A pool robot's sump must empty by itself when the robot is lifted out, yet let no water in while the pump sucks at it. This piece is the valve. It lies against the underside of the sump's floor.

Zero is the middle of the drain, which is 24 mm wide and 12 mm long, with a bar 3 mm wide along its middle. Two pegs of the floor, 2.9 mm thick, point down at 11 mm to either side and 14 mm ahead of zero. They are headed over after fitting and leave 1 mm under their heads. There is 24 mm of room below, but only 12.5 mm over a boss 7.5 mm across, which stands 15 mm to one side of zero and 9 mm behind it.

Suction is 0.06 bar at most. On lifting, up to 150 mm of water stands above. The water is chlorinated, up to 35 °C. Two to a robot: 40,000 a year.

A hinged door would need a pivot and a seal. A soft sheet is both, so I cut one from 1 mm silicone, which also fills the room under the pegs' heads.

It is 34 × 30 mm and laps the drain by 5 mm at both sides and at the rear. At the front it runs on to two 3 mm holes for the pegs. The suction presses it shut with 0.006 N/mm² × 252 mm² = 1.5 N, the bar's 36 mm² left out, and the floor's bar halves the span that it has to bridge.

Opening takes little. Taking silicone at 2 MPa, 10 mm of water gives 0.025 N and bends the sheet by some 3 mm at the drain's middle. One corner may come to rest on the boss below, but only after a drop of 11.5 mm, when the drain is well open.

The outline has 4 mm corners and is flat, so a steel-rule die cuts it with its holes in one stroke, without a mould.

CAD program (CadQuery, mm):

```python
"""Drain flap. Sucked shut while the pump runs; it lets the water out when the robot is lifted.

The origin is the middle of the sheet's lower face, 4 mm ahead of the drain's middle; ahead is -y, and +z points up to the sump's floor.
"""

import cadquery as cq

FLAP_PEGS = 11
FLAP_T = 1
FLAP_HOLE = 3
FLAP_R = 4
DRAIN_FLAP = ((34, 30), [FLAP_PEGS], 10)


def both(points):
    """The places, and their mirror images across the middle plane."""
    return [(side * p[0], *p[1:]) for p in points for side in (-1, 1)]


def flap(size, pegs, ahead):
    return (
        cq.Workplane("XY")
        .box(*size, FLAP_T, centered=(True, True, False))
        .edges("|Z")
        .fillet(FLAP_R)
        .pushPoints(both([(x, -ahead) for x in pegs]))
        .circle(FLAP_HOLE / 2)
        .cutThruAll()
    )


result = flap(*DRAIN_FLAP)
```
